Small workpieces on a router's vacuum table need mechanical clamps. A track along each long edge of the table takes them.

- It accepts M10 T-nuts to DIN 508 for a 12 mm slot (DIN 650), anywhere along 2.5 m.
- It lies on the flat top of a steel side tube with a 10 mm wall, which can be tapped.
- Room: 35 mm between the table's edge and a sheet guard. The cutter can come down to 36 mm above the tube, and must not touch the track.
- One clamp may have to hold a 720 N cutting force by friction alone. At a coefficient of 0.2 it pulls up with 3.6 kN.
- Chips and dust; 300 a year.

A constant section 2.57 m long suits extrusion. The yearly need is about 770 m, or 1.2 t, enough to carry the cost of a die. Milling the slot from bar would mean long cuts in every piece.

The section is 30 × 32 mm, so its top stays 4 mm below the lowest cutter. The mouth is 12 mm wide, and the lips are 12 mm thick over a 19 mm slot.

Thirteen M6 screws at 200 mm pitch hold the track down. Their heads lie in a groove 11 mm wide under the slot and end 0.5 mm below its floor, so T-nuts slide over them and no length is lost. A small notch runs along the underside below them.

Midway between two screws a 3.6 kN pull gives 3,600 × 0.2 / 4 = 180 N·m, about 54 MPa. That is well within 6063-T6.

The model, in CadQuery:

```python
"""Clamp track. T-slot strip along each edge of the table, for M10 nuts DIN 508; they slide over the heads of its screws."""

import cadquery as cq

CLEARANCE = {3: 3.4, 4: 4.5, 5: 5.5, 6: 6.6, 8: 9, 10: 11, 12: 13.5}  # ISO 273 medium
TRACK_W = 30
TRACK_H = 32
TRACK_L = 2570
TRACK_SCREWS = 13
TRACK_PITCH = 200
TRACK_MOUTH, TRACK_SLOT, TRACK_LIP, TRACK_FLOOR = 12, 19, 12, 12  # T-slot DIN 650, size 12
TRACK_GROOVE, TRACK_RELIEF = (11, 5.5), (6, 1.5)  # the groove for the screws' heads, and the notch underneath


def mirrored(half):
    """The points of an outline that is symmetric about its upright axis."""
    return [*half, *[(-u, v) for u, v in half[::-1] if u]]


TRACK_OUTLINE = mirrored([(TRACK_RELIEF[0] / 2, TRACK_RELIEF[1]), (TRACK_RELIEF[0] / 2, 0), (TRACK_W / 2, 0), (TRACK_W / 2, TRACK_H), (TRACK_MOUTH / 2, TRACK_H),
                          (TRACK_MOUTH / 2, TRACK_H - TRACK_LIP), (TRACK_SLOT / 2, TRACK_H - TRACK_LIP), (TRACK_SLOT / 2, TRACK_FLOOR),
                          (TRACK_GROOVE[0] / 2, TRACK_FLOOR), (TRACK_GROOVE[0] / 2, TRACK_GROOVE[1])])

track = (
    cq.Workplane("XZ")
    .polyline(TRACK_OUTLINE)
    .close()
    .extrude(TRACK_L / 2, both=True)
    .copyWorkplane(cq.Workplane("XY", origin=(0, 0, TRACK_GROOVE[1])))
    .rarray(1, TRACK_PITCH, 1, TRACK_SCREWS)
    .hole(CLEARANCE[6])
)

result = track
```
